Each rubber fender on a small workboat is held by two M8 screws, put in from outside through a flat 5 mm plastic hull wall. We need the piece behind that wall that receives them. The screws lie 180 mm apart on a level line, and their ends reach 13 mm past the wall's inner face. Nobody can get a hand or spanner in there once the hull is closed.

A vessel alongside can drag the fender along the wall with 1 kN, so 500 N a screw. The inside of the hull is damp and salty. The yearly need is 48.

With no access from inside, the threads have to be in the piece itself, and it has to stay put when a screw is taken out. One plate bonded to the wall serves both screws and fixes their 180 mm spacing.

It is 12 mm 5052 aluminium, which resists salt damp. That gives an M8 thread 1.5 diameters of engagement and uses nearly all of the 13 mm that the screw offers. At 500 N the bearing stress is 500 / (8 × 12), about 5 MPa.

The outline is 210 × 30 mm. That leaves 15 mm from each hole's centre to the plate's ends and sides, and about 6,000 mm² of bond. Corners are rounded to 8 mm. The plate is laser-cut, then drilled and tapped.

The part in build123d (millimetres):

```python
"""Fender backing plate."""

import math
from build123d import *

FENDER_BACKING = (210, 30, 12)
FENDER_SCREWS = 180


def rounded(corners, inset=0):
    """A face through corners (x, y) or (x, y, radius), drawn in by inset all round."""
    spots = [Vector(c[0], c[1]) for c in corners]
    hand = math.copysign(1, sum(a.cross(b).Z for a, b in zip(spots, spots[1:] + spots[:1])))
    stops = []
    for k, corner in enumerate(corners):
        come, go = (spots[k] - spots[k - 1]).normalized(), (spots[(k + 1) % len(spots)] - spots[k]).normalized()
        turn = math.atan2(come.cross(go).Z, come.dot(go))
        left = Vector(-(come + go).Y, (come + go).X).normalized()
        at = spots[k] + left * (hand * inset / math.cos(turn / 2))
        radius = corner[2] - inset * hand * math.copysign(1, turn) if len(corner) > 2 and corner[2] else 0
        leg = radius * math.tan(abs(turn) / 2)
        stops.append((at - come * leg, at + left * math.copysign(radius / math.cos(turn / 2) - radius, turn), at + go * leg) if radius > 0 else (at,))
    edges = []
    for here, then in zip(stops, stops[1:] + stops[:1]):
        edges += [Edge.make_three_point_arc(*here)] if len(here) > 1 else []
        edges += [Edge.make_line(here[-1], then[0])] if (here[-1] - then[0]).length > 1e-5 else []
    face = Face(Wire(edges))
    return face if face.normal_at().Z > 0 else -face


def oblong(length, width, radius=0, x=0, y=0):
    """The corners of a rectangle about (x, y)."""
    return [(x + i * length / 2, y + j * width / 2, radius) for i, j in ((-1, -1), (1, -1), (1, 1), (-1, 1))]


def sink(diameter, places, depth=400, above=None):
    """Holes down the z axis of each place; without a depth, right through."""
    above = depth if above is None and depth == 400 else above or 0
    with Locations(*[(p if isinstance(p, Location) else Pos(*p)) * Pos(0, 0, above) for p in places]):
        Cylinder(diameter / 2, depth + above, align=HANGING, mode=Mode.SUBTRACT)


HANGING = (Align.CENTER, Align.CENTER, Align.MAX)

with BuildPart() as plate:
    extrude(rounded(oblong(*FENDER_BACKING[:2], 8)), FENDER_BACKING[2])
    sink(8, [(k * FENDER_SCREWS / 2, 0) for k in (-1, 1)])

result = plate.part
```
